This rope wheel swings an exoskeleton's right arm sideways through 100 degrees, from 10 inward of hanging to 90 outward. It turns with a band in front of a fixed plate, in the 17 mm gap between them, on a 20 mm shaft spigot. From the axis (x left, z up, arm hanging) the band has M5 threads at (-20, 17) and (8, 19), and a 5 mm dowel at (-21, 4). A 22 mm capstan at (46, 76) winds two 1.5 mm steel ropes each way; they end 5 and 13 mm from the plate in M3 studs with 5.5 mm nuts, which must tension each rope separately. The gearmotor gives 5.5 N m, the joint needs 25, and ropes pass 0.96. Peak is 45 N m. A 6 mm stop pin, 38 mm from the axis at 207 degrees from x toward z, runs in the plate's slot and takes 80 N m. Two wheels are made a year.

The ratio sets the diameter: 25 / (5.5 x 0.96) = 4.73, times the rope circle on the capstan, 23.5 mm, gives 111 mm. I make it 112. The wheel is 16 mm wide, which leaves 1 mm to the plate.

It is turned from 6061, with a plain channel 13 mm wide in the rim, so that the ropes can shift sideways as they wind on the capstan.

The ropes end at the bottom, away from the capstan. There each pair leaves the rim over a ramp and passes a 7 mm rib through closed 3.2 mm holes. A nut behind the rib draws each rope along its own line. At peak a rope pulls 45 / 0.056 / 2 = 402 N, about 22 MPa under its nut.

The screws are counterbored, with 9 mm of wheel under their heads. The stop pin's hole goes right through, so that the pin can be driven out. Four 22 mm windows take out about 65 g.

The model, in CadQuery:

```python
"""J1 wheel. The origin lies on the axis in the plate's face; z runs toward the band, and x midway between the rope seats, 279 degrees from the brief's x toward its z."""

from math import acos, cos, radians, sin, tan
import cadquery as cq

LEAD_IN = 0.5
DOWEL_UNDER = 0.02
CLEARANCE = {2.5: 2.9, 3: 3.4, 4: 4.5, 5: 5.5, 6: 6.6, 8: 9, 10: 11}
COUNTERBORE = {3: 6, 4: 8, 5: 9.5, 6: 11, 8: 14}
REAR_Y = (165, 183)
ROPE, ROPE_AT, ROPE_CHANNEL = 1.5, (5, 13), (2.5, 15.5)
WHEEL_D = 112
WHEEL_GAP = 1
SEAT_DROP, SEAT_RIB, SEAT_FLOORS, SEAT_RAMP, SEAT_R = 4.5, 7, (1.7, 5.9), 10, 3.1  # chord under the rim; floors under the chord, before and behind the rib
SEAT_SPREAD = 30  # degrees to either side of the wheel's anchor
SEAT_ROOM, RUN_OUT = 4, 20  # for a nut driver, beside a lane; the ramp's way out through the rim
STUD_HOLE = 3.2
STOP_DOWEL = 6
STOP_R = 38
BAND_REAR = (134, 148)
J1_SPIGOT = 20
J1_ANCHOR, J1_STOP, J1_WINDOWS = 279, 207, (22, 37, (0, 108, 180, 252))  # degrees from +x toward +z; diameter, circle, degrees from the anchor


def polar(r, angle):
    return r * cos(radians(angle)), r * sin(radians(angle))


J1_WHEEL_SCREWS = [(-20, 17), (8, 19)]  # x and z in the brief's frame
J1_WHEEL_DOWEL = (-21, 4)
SCREW_D, DOWEL_D = 5, 5
SCREW_SEAT = REAR_Y[0] - (BAND_REAR[1] + 9)  # height of the seat under the screw heads


def ramp(rim, floor, r):
    """A flat at floor that is rounded by r into a rim: its corners from outside in, as (radial, along the flat)."""
    angle = acos((floor - r) / (rim - r))
    corner = (rim - r) * sin(angle) + r * tan(angle / 2)
    return [(floor - RUN_OUT * sin(angle), corner + RUN_OUT * cos(angle)), (floor, corner)]


def tendon_seat():
    """Two notches in the wheel's rim leave a rib with a closed hole for each rope."""
    r = WHEEL_D / 2
    front, back = (r - SEAT_DROP - floor for floor in SEAT_FLOORS)
    (out_u, out_t), (_, floor_t) = ramp(r - ROPE / 2 + 0.1, front, SEAT_RAMP)
    low, high = ROPE_AT[0] - SEAT_ROOM, ROPE_AT[-1] + SEAT_ROOM
    middle = (low + high) / 2
    front_notch = (
        cq.Workplane("XY", origin=(0, 0, low))
        .polyline([(out_u, -out_t), (front, -floor_t), (front, 0), (r + 2, 0), (r + 2, -out_t)])
        .close()
        .extrude(high - low)
        .edges(cq.selectors.NearestToPointSelector((front, 0, middle)))
        .fillet(SEAT_R)
        .edges(cq.selectors.NearestToPointSelector((front, -floor_t, middle)))
        .fillet(SEAT_RAMP)
    )
    back_notch = (
        cq.Workplane("XY", origin=(0, 0, low))
        .polyline([(back, SEAT_RIB), (back, r), (r + 2, r), (r + 2, SEAT_RIB)])
        .close()
        .extrude(high - low)
        .edges(cq.selectors.NearestToPointSelector((back, SEAT_RIB, middle)))
        .fillet(SEAT_R)
    )
    stud_holes = (
        cq.Workplane("XZ", origin=(r - SEAT_DROP, SEAT_RIB, 0))
        .pushPoints([(0, z) for z in ROPE_AT])
        .circle(STUD_HOLE / 2)
        .extrude(SEAT_RIB + SEAT_R)
    )
    return front_notch.union(back_notch).union(stud_holes).rotate((0, 0, 0), (0, 0, 1), -SEAT_SPREAD)


J1_WHEEL_W = REAR_Y[0] - BAND_REAR[1]
bore, rim = J1_SPIGOT / 2, WHEEL_D / 2
channel = rim - ROPE / 2  # its floor is plain, so that the ropes can follow their turns along the capstan

wheel = (
    cq.Workplane("XZ")
    .polyline([
        (bore, WHEEL_GAP + LEAD_IN),
        (bore + LEAD_IN, WHEEL_GAP),
        (rim - LEAD_IN, WHEEL_GAP),
        (rim, WHEEL_GAP + LEAD_IN),
        (rim, ROPE_CHANNEL[0]),
        (channel, ROPE_CHANNEL[0]),
        (channel, ROPE_CHANNEL[1]),
        (rim, ROPE_CHANNEL[1]),
        (rim, J1_WHEEL_W - LEAD_IN),
        (rim - LEAD_IN, J1_WHEEL_W),
        (bore + LEAD_IN, J1_WHEEL_W),
        (bore, J1_WHEEL_W - LEAD_IN),
    ])
    .close()
    .revolve(360, (0, 0, 0), (0, 1, 0))
)

d, r, angles = J1_WINDOWS
windows = cq.Workplane("XY").pushPoints([polar(r, a) for a in angles]).circle(d / 2).extrude(J1_WHEEL_W + 1)
wheel = wheel.cut(windows)

seat = tendon_seat()
wheel = wheel.cut(seat).cut(seat.mirror("XZ"))


def holes(points, d, depth):
    """Round holes from the plate's face toward the band, at x and z of the brief's frame."""
    return (
        cq.Workplane("XY")
        .transformed(rotate=(0, 0, -J1_ANCHOR))
        .pushPoints(points)
        .circle(d / 2)
        .extrude(depth)
    )


wheel = (
    wheel.cut(holes(J1_WHEEL_SCREWS, COUNTERBORE[SCREW_D], SCREW_SEAT))
    .cut(holes(J1_WHEEL_SCREWS, CLEARANCE[SCREW_D], J1_WHEEL_W + 1))
    .cut(holes([J1_WHEEL_DOWEL], DOWEL_D, J1_WHEEL_W + 1))
    # the stop dowel's hole goes right through, so that the dowel can be driven out
    .cut(holes([polar(STOP_R, J1_STOP)], STOP_DOWEL - DOWEL_UNDER, J1_WHEEL_W + 1))
)

result = wheel
```
